A non-driven rail wheel needs its shaft, which turns with the wheel. Put zero at the wheel hub's inner face and count outward.

The hub is 85 long with a 100 H7 bore. It must be pressed on against a stop at zero, with a key 28 × 16 × 70 at 42.5. The rail pushes up with 95 kN at 88.

Two spherical roller bearings 22216 (80 × 140 × 33) sit outside the hub. Their inner rings rest on shoulders at −28 and 110, and each is held by a KM 16 nut (M80 × 2) with an MB 16 tab washer. Seal lips for a 100 mm shaft run at −16 and 96. The seals are pushed on over the shaft's ends, lip first.

Speed is 11 rpm. Dust is outside the seals. 24 shafts a year.

The bearing centres lie at −44.5 and 126.5, so the outer one takes 95 × 132.5 / 171 = 74 kN. The worst moment is at the hub's outer end: 74 kN × 41.5 mm = 3.1 kN m, or 31 MPa on 100 mm diameter. At the outer shoulder the 80 mm section sees 24 MPa.

I turn the shaft from 42CrMo4, 238 mm long, and grind the seats between 60° centres. A collar of 115 × 10 mm is the wheel's stop. The wheel seat has 0.08 mm of interference. Beyond it the shaft drops to 100.0, so the wheel slides freely until it reaches its seat.

The same 100 mm lands run under the seals. They end in 30° tapers down to 94, which open the lips without cutting them.

Each journal has a bearing seat, a relief of 77 mm diameter and a 12 mm thread. A slot in it holds the tab washer's tongue.

The part in FreeCAD (millimetres):

```python
"""Idler shaft."""

import math
import FreeCAD as App
import Part
from FreeCAD import Vector

WIDTH = 1600
SIDE_Y = WIDTH / 2
WEB_Y = 590  # the face that the inner bearing's housing is bolted to, from the middle of the track
HUB_Y = 655
HUB_L = 85
WHEEL_BORE = 100
BEARING_BORE = 80
BEARING_W = 33
NUT_W = 15
TAB_SLOT, TAB_SLOT_Z = (12, 6, 30, 4.5), 42  # the slot for the tab washer's tongue: width, height of the cut, length and depth; then how far its middle is from the bearing's shoulder
FLOAT = 2  # the outer bearing floats so far each way
SHOULDER = 37
WHEEL_SEAL_LEAD, SEAL_LEAD_ANGLE = 3, 30  # ISO 6194-1 lead-ins for seal lips, on the radius: at each 100 mm land; then their angle
COLLAR_D, COLLAR_L = 115, 10
WHEEL_FIT, SEAT_FIT = 0.08, 0.02  # interference: H7/s6 in wheels, which go on warm; m6 in bearings
THREAD_L, RELIEF_L, RELIEF_D = 12, 4, 77  # the bearing's seat runs on under the tab washer
CENTRE_DEEP = 6  # 60 degree centres for grinding
WHEEL_KEY = (28, 16, 70, 10, 6.4)
OUTER_SEAT = SIDE_Y - SHOULDER + FLOAT - HUB_Y  # bearing shoulders on the shaft, from the hub's inner face
INNER_SEAT = WEB_Y + SHOULDER - HUB_Y
JOURNAL_L = BEARING_W + NUT_W + 2


def tan(angle):
    return math.tan(math.radians(angle))


def half_section(points):
    """What is revolved about z: (radius, z) corner by corner."""
    corners = [Vector(radius, 0, z) for radius, z in points]
    return Part.Face(Part.makePolygon(corners + corners[:1]))


def shaft_keyway(key, d, z):
    """The seat of a parallel key on the +x side, to be cut from the shaft."""
    x, r = d / 2 - key[3], key[0] / 2
    low, high = z - key[2] / 2 + r, z + key[2] / 2 - r
    seat = Part.Wire([
        Part.LineSegment(Vector(x, r, low), Vector(x, r, high)).toShape(),
        Part.Arc(Vector(x, r, high), Vector(x, 0, high + r), Vector(x, -r, high)).toShape(),
        Part.LineSegment(Vector(x, -r, high), Vector(x, -r, low)).toShape(),
        Part.Arc(Vector(x, -r, low), Vector(x, 0, low - r), Vector(x, r, low)).toShape(),
    ])
    return Part.Face(seat).extrude(Vector(key[1], 0, 0))


def journal(shoulder, way):
    """From a bearing's shoulder outward: its seat, the thread relief, and the locknut's thread."""
    r, seat, relief = BEARING_BORE / 2, (BEARING_BORE + SEAT_FIT) / 2, JOURNAL_L - THREAD_L - RELIEF_L
    lead_in = [(WHEEL_BORE / 2, -WHEEL_SEAL_LEAD / tan(SEAL_LEAD_ANGLE)), (WHEEL_BORE / 2 - WHEEL_SEAL_LEAD, 0)]
    steps = [*lead_in, (seat, 0), (seat, relief), (RELIEF_D / 2, relief), (RELIEF_D / 2, relief + RELIEF_L), (r, relief + RELIEF_L), (r, JOURNAL_L - 1.5), (r - 1.5, JOURNAL_L)]
    return [(radius, shoulder + way * z) for radius, z in steps]


TAB_SLOTS = (INNER_SEAT - TAB_SLOT_Z, OUTER_SEAT + TAB_SLOT_Z)


def centred(outline):
    """A shaft's half section, with a centre hole in each end."""
    first, last, r = outline[0][1], outline[-1][1], CENTRE_DEEP * tan(30)
    return half_section([(0, first + CENTRE_DEEP), (r, first), *outline, (r, last), (0, last - CENTRE_DEEP)])


def wheel_shaft_outline():
    """From the inner end to the outer. Origin: the collar's face that the wheel is pressed against."""
    seat, land = (WHEEL_BORE + WHEEL_FIT) / 2, WHEEL_BORE / 2
    middle = [(land, -COLLAR_L), (COLLAR_D / 2, -COLLAR_L), (COLLAR_D / 2, 0), (seat, 0), (seat, HUB_L), (land, HUB_L + 1)]
    return journal(INNER_SEAT, -1)[::-1] + middle + journal(OUTER_SEAT, 1)


def make_wheel_shaft():
    shaft = centred(wheel_shaft_outline()).revolve(Vector(0, 0, 0), Vector(0, 0, 1), 360)
    shaft = shaft.cut(shaft_keyway(WHEEL_KEY, WHEEL_BORE, HUB_L / 2))
    for z in TAB_SLOTS:
        shaft = shaft.cut(shaft_keyway(TAB_SLOT, BEARING_BORE, z))
    return shaft


result = make_wheel_shaft()
Part.show(result)
```
